- Support that holds a plate with five labware nests above the deck of a liquid handler. Nine stand side by side in each machine: 2,700 a year.
- Datum: middle of the footprint on the deck; x across, y along the row of nests, mm.
- Deck: M6 threads at x 0, y ±145.5. Two 6 mm dowels at x 0, y ±232 stand 5 proud; they must bring the support back to its taught place after removal.
- Nest plate: 139.7 x 500, its underside at z 151. M4 screws come down through it at x ±57, y ±194 and reach 4.5 below its underside. It has key holes above the deck screws.
- Neighbouring supports are at a pitch of 144. Along y there is room for 250 each way.
- Load: 768 N straight down on any one nest, 86 long in y.
- Spills, and wiping with 70% ethanol.

The same section is needed along the whole row of nests, and 2,700 pieces of 490 mm use about 1,320 m a year. That pays for an extrusion die. The alloy is 6063-T6, which extrudes well, sawn, drilled, milled and anodised.

The section is a U with a 5 mm wall. Its floor is 70 mm wide and takes the deck screws and dowels on the centre line, where a key reaches down through the nest plate. The legs rise, then flare out to two flat lips, 136 mm wide overall. These put metal under the plate's screws at ±57 mm and leave 8 mm to the next stand.

The flare bends under load. If only the 86 mm below one nest works, with the force at the lip's outer edge, each leg sees 384 N x 35.5 mm / 358 mm³ = 38 MPa, well below yield.

The dowel holes have only 0.02 mm of play, so a refitted stand needs no new teaching. But they are 464 mm apart, and if both were round, their pitch would have to match the dowels' to 0.02 mm. Ordinary drilling does not hold that, and a stand 2 K warmer than the deck has already grown by 0.02 mm between them: it might not go on, or might jam. So the hole at y 232 is a slot along y, 6.02 wide and 7 long, which allows 0.5 mm either way. The other is round, reamed to 6.02. Both sizes apply after anodising. A stand must go back with its slot at the same end: turned round, it needs new teaching.

The part in OpenSCAD (millimetres):

```openscad
// Stand. A U whose legs flare out under the nest plate.

$fn = 96;
eps = 0.01;

PITCH_M4 = 0.7;
CLEARANCE_M6 = 6.6;

PLATE = 12.7;
SLIP = 0.02;  // play of the dowels in the stand's holes
ROW_PITCH = 97;
STAND_H = 151;
STAND_FOOT = 70;
STAND_TOP = 136;
STAND_T = 5;
STAND_L = 490;
NEST_DEEP = 5;

// Screws and dowels: diameter, length and the seats of their heads
STAND_SCREW_D = 6;
STAND_SCREW_L = 16;
STAND_SCREWS = [for (y = pair(1.5 * ROW_PITCH)) [0, y, STAND_T]];
STAND_PIN_D = 6;
STAND_PIN_L = 16;
STAND_PINS = [for (y = pair(232)) [0, y, 0]];  // they bring the stand back to its taught place
STAND_SLOT_L = 7;  // the second dowel's hole is a slot along y, for pitch errors and heat
STAND_SLOT_ENDS = [for (y = pair((STAND_SLOT_L - STAND_PIN_D - SLIP) / 2, STAND_PINS[1][1])) [0, y, 0]];
NEST_SCREW_D = 4;
NEST_SCREW_L = 12;
NEST_SCREWS = [for (x = pair(57), y = pair(2 * ROW_PITCH))
    [x, y, STAND_H + PLATE - NEST_DEEP - 0.2]];

foot = (STAND_FOOT - STAND_T) / 2;
top = STAND_TOP / 2;
low = STAND_T / 2;
high = STAND_H - STAND_T / 2;
flare = atan2(high - 118, top - 20 - foot);  // slope of the flared legs

function pair(half, about = 0) = [about - half, about + half];

// Arc round the corner p, from heading a to heading b, shifted to the left by off.
// r is the corner radius of the wall's middle line.
function bend(p, a, b, r, off, steps = 24) =
    let (
        s = sign(b - a),
        m = (a + b) / 2,
        c = p + s * r / cos((b - a) / 2) * [-sin(m), cos(m)]
    )
    [for (i = [0:steps])
        let (h = a + (b - a) * i / steps)
        c + s * (r - s * off) * [sin(h), -cos(h)]];

// One face of the wall, from the middle of the foot to the rim
function side(off) = concat(
    [[0, low + off]],
    bend([foot, low], 0, 90, STAND_T, off),
    bend([foot, 118], 90, flare, STAND_T * 2, off),
    bend([top - 20, high], flare, 0, STAND_T * 2, off),
    [[top, high + off]]
);

module half_profile() {
    inner = side(STAND_T / 2);
    outer = side(-STAND_T / 2);
    polygon(concat(outer, [for (i = [len(inner) - 1:-1:0]) inner[i]]));
}

module bore(d, span, places) {
    for (place = places)
        translate(place + [0, 0, span[0]])
            cylinder(d = d, h = span[1] - span[0]);
}

module stand() {
    difference() {
        rotate([90, 0, 0])
            linear_extrude(height = STAND_L, center = true)
                union() {
                    half_profile();
                    mirror([1, 0]) half_profile();
                }
        bore(CLEARANCE_M6, [-STAND_SCREW_L, 1], STAND_SCREWS);
        bore(STAND_PIN_D + SLIP, [-eps, STAND_PIN_L], [STAND_PINS[0]]);
        hull() bore(STAND_PIN_D + SLIP, [-eps, STAND_PIN_L], STAND_SLOT_ENDS);
        bore(NEST_SCREW_D, [-NEST_SCREW_L - 3.5 * PITCH_M4, 0], NEST_SCREWS);
    }
}

stand();
```
